- Front part of a kitchen meat grinder's housing. 100,000 a year.
- Datum: the auger's axis, 163 mm above the worktop; lengths run rearward along it.
- Rear neighbour: a housing shell. The seam leans back 20° and meets worktop level at 25.5. Outline there: 146 wide at worktop level, each side leaning in 1.7°, 3.5 to 222.5 high, corners 21. The shell's edge is a 1.1 mm outer leaf, 3.3 deep. Just behind the seam, its underside has a drain 24 wide in the middle.
- Front: a trim plate leaning 6.2°, at 5.2 on the axis, with three tabs a side (8 × 0.5), 22 above and 50 and 116 below the axis. The tabs' outsides are 62 either side at axis height and lean in 1.7°. The plate is hollow behind, 1.8 deep.
- Through the front: a socket 53.2 across. Its flange seats at 19, with screws on 60 × 44.
- Gear case face at 27.5, with screws 28 either side, 108 below.
- Release button 12 × 22, at 25.5, moving vertically.
- Two rubber feet 3.5 high, with 6.3 mm stems barbed to 6.8, at 4, 50 either side.
- Carries 33 N of weight and a 50 N push. Juice outside, live parts inside.

The cowl has to tie socket, gear case, trim and feet together and keep drips from live parts. It is injection moulded in flame-retardant ABS with a 2.5 mm wall, drawn along the axis. Its sides narrow by 1.3° away from the seam, so they leave the mould.

At the seam a 3 mm lip, about 1 mm thick, enters under the shell's leaf with 0.15 mm of play. Four bosses end at 19 and two at 27.5, each cored for a 4.2 mm tapping screw, so the socket's flange and the gear case seat directly on them.

The socket's hole is 53.8 mm across. Six slots of 9 × 1.3 mm pass the trim's tabs. The bosses' cores also open through the wall, but their screws plug them; elsewhere the wall behind the trim stays shut against drips. What seeps in round the socket and the tabs falls ahead of the gear case and runs out by the shell's drain. Three ribs 1.8 mm high back the thin plate. They stand along the axis, with 1° of draft on each flank; square to the leaning face, each one's upper flank would undercut the draw by 0.2 mm. The button's hole and the feet's bosses lie across the draw, so each needs a slide.

CAD program (CadQuery, mm):

```python
"""Cowl. The origin lies at worktop level, 163 mm under the auger's axis; x runs rearward and z up."""

from math import radians, tan
import cadquery as cq

AXIS_Z = 163  # height of the auger
TOP = 222.5
CHIN = 3.5
HALF_W, SIDE_LEAN, CORNER = 73, 1.7, 21
WALL, LAP, LEAF, LAP_PLAY = 2.5, 3, 1.1, 0.15  # a lap joint's length, and its outer leaf
COWL_DRAFT, CHIN_RISE, SHELL_DRAFT = 1.3, 10, 0.6
SEAM_X = 25.5
SEAM_LEAN = 20
FRONT_X, FRONT_LEAN, FRONT_EDGE = -12.5, 6.2, 4
FRONT_FEET = (4, 50)
FOOT_D, FOOT_H, FOOT_STEM, FOOT_GRIP = 13, 3.5, 6, 8
BUTTON = (12, 22)
BUTTON_X = 25.5
SHEET, MIRROR_H = 0.46, 2.3
MIRROR_HALF = 62
TABS = (22, -50, -116)
TAB_W = 8
SOCKET_D = 52.6
SOCKET_BACK = 22
FLANGE_T = 3
POSTS = (60, 44)
POST_D = 9
CASE_FRONT = 27.5
MOUNTS = [(-28, -108), (28, -108)]
PILOT = 3.3


def slope(angle):
    return tan(radians(angle))


def leaning(x, angle):
    """A plane across the housing that meets the floor at x and leans back."""
    return cq.Workplane(cq.Plane((x, 0, 0), (0, 1, 0), (1, 0, -slope(angle))))


def side_plane(inset, draft, side):
    """The side of the housing towards -y (side = -1) or +y (side = 1)."""
    normal = (slope(draft), side, slope(SIDE_LEAN) - slope(draft) * slope(SEAM_LEAN))
    return cq.Workplane(cq.Plane((SEAM_X, side * (HALF_W - inset), 0), (1, -side * slope(draft), 0), normal))


def beyond(plane):
    """All that lies on the side to which a plane's normal points; for the front and the seam that is rearward."""
    return plane.rect(1000, 1000).extrude(1000)


AXIS = cq.Workplane("YZ", origin=(0, 0, AXIS_Z))
SEAM = leaning(SEAM_X, SEAM_LEAN)
FRONT = leaning(FRONT_X, FRONT_LEAN)
FACE = cq.Plane((FRONT_X + AXIS_Z * slope(FRONT_LEAN), 0, AXIS_Z), (0, -1, 0), (-1, 0, slope(FRONT_LEAN)))


def peg(places, d0, d1, z0, z1):
    """A round boss or hole from z0 to z1, at each of the places."""
    base = cq.Vector(0, 0, z0)
    if d0 == d1:
        solid = cq.Solid.makeCylinder(d0 / 2, z1 - z0, base)
    else:
        solid = cq.Solid.makeCone(d0 / 2, d1 / 2, z1 - z0, base)
    return places.eachpoint(lambda loc: solid.moved(loc), True)


def pilot_hole(places, mouth, end):
    """A cored hole for a tapping screw."""
    return peg(places, PILOT + 0.12 - 2 * (mouth - end) * slope(0.55), PILOT + 0.12, end, mouth)


def skin(inset, bottom, draft, start, end, edge=0):
    """The housing's form between two planes, inset from its outside. It narrows away from the seam; edge rounds the closed end."""
    runs, rise = ((-150, 20), -CHIN_RISE) if draft < 0 else ((-20, 280), draft)
    corners = [(run, bottom + inset + run * slope(rise)) for run in runs] + [(run, TOP - inset - run * slope(draft)) for run in runs[::-1]]
    form = (
        cq.Workplane("XZ")
        .polyline([(SEAM_X + run + z * slope(SEAM_LEAN), z) for run, z in corners])
        .close()
        .extrude(2 * HALF_W, both=True)
        .cut(beyond(side_plane(inset, draft, -1)))
        .cut(beyond(side_plane(inset, draft, 1)))
    )
    form = form.edges().filter(lambda e: abs(e.tangentAt(0).x) > 0.9).fillet(CORNER - inset)
    form = form.intersect(beyond(start)).cut(beyond(end))
    if edge:
        form = form.faces("<X").edges().fillet(edge)
    return form


def tab_slot(side, v, outer, inner, width):
    """What lies between two insets of the trim plate's outline, at one of its tabs."""
    low, high = v - width / 2, v + width / 2
    points = [
        (side * (MIRROR_HALF - y * slope(SIDE_LEAN) - inset), y)
        for inset, y in ((outer, low), (outer, high), (inner, high), (inner, low))
    ]
    outline = cq.Workplane(FACE).polyline(points).close().val()
    reach = WALL + 1
    return cq.Solid.extrudeLinear(outline.translate(cq.Vector(-reach, 0, 0)), [], cq.Vector(2 * reach, 0, 0))


def button_hole():
    return (
        cq.Workplane("XY", origin=(BUTTON_X, 0, TOP - 7))
        .box(BUTTON[0] + 0.6, BUTTON[1] + 0.6, 60, centered=(True, True, False))
        .edges("|Z")
        .fillet(1.8)
    )


posts = AXIS.rarray(*POSTS, 2, 2)
mounts = AXIS.pushPoints(MOUNTS)
feet = cq.Workplane("XY").pushPoints([(FRONT_FEET[0], s * FRONT_FEET[1]) for s in (-1, 1)])


def cowl_bosses():
    return (
        peg(posts, POST_D + 1.2, POST_D, -15, SOCKET_BACK - FLANGE_T)
        .add(peg(mounts, POST_D + 1.2, POST_D, -15, CASE_FRONT))
        .combine()
        .intersect(beyond(FRONT.workplane(offset=1)))
    )


cowl = (
    skin(0, CHIN, -COWL_DRAFT, FRONT, SEAM, FRONT_EDGE)
    .union(skin(LEAF + LAP_PLAY, CHIN, SHELL_DRAFT, SEAM, SEAM.workplane(offset=LAP)))  # the lip that enters the shell
    .cut(skin(WALL - 0.3, CHIN, SHELL_DRAFT, SEAM, SEAM.workplane(offset=10)))
    .union(peg(feet, FOOT_D - 1.5, FOOT_D - 1, FOOT_H, FOOT_H + FOOT_GRIP + 1))
    .cut(skin(WALL, CHIN, -COWL_DRAFT, FRONT.workplane(offset=WALL), SEAM, FRONT_EDGE - WALL))
    .union(cowl_bosses())
)

# ribs that back the trim plate; they stand along the axis, as the mould opens, with 1 degree of draft, and end at the plate's back
behind_plate = beyond(FRONT.workplane(offset=SHEET - MIRROR_H))
for v in (43, -85, -128):
    root = cq.Plane(FACE.toWorldCoords((0, v, -1)), (0, -1, 0), (-1, 0, 0))  # 1 mm deep in the wall
    cowl = cowl.union(cq.Workplane(root).rect(80, 1.6).extrude(4, taper=1).intersect(behind_plate))

# slots for the trim plate's tabs
for side in (-1, 1):
    for v in TABS:
        cowl = cowl.cut(cq.Workplane(obj=tab_slot(side, v, -0.3, SHEET + 0.5, TAB_W + 1)))

cowl = (
    cowl.cut(peg(AXIS.pushPoints([(0, 0)]), SOCKET_D + 1.2, SOCKET_D + 1.2, -10, 15))
    .cut(pilot_hole(posts, SOCKET_BACK - FLANGE_T, 0))
    .cut(peg(mounts, 6, 5.3, -20, CASE_FRONT - 15))
    .cut(pilot_hole(mounts, CASE_FRONT, CASE_FRONT - 15))
    .cut(peg(feet, FOOT_STEM, FOOT_STEM, 0, FOOT_H + FOOT_GRIP + 2))
    .cut(button_hole())
)

result = cowl
```
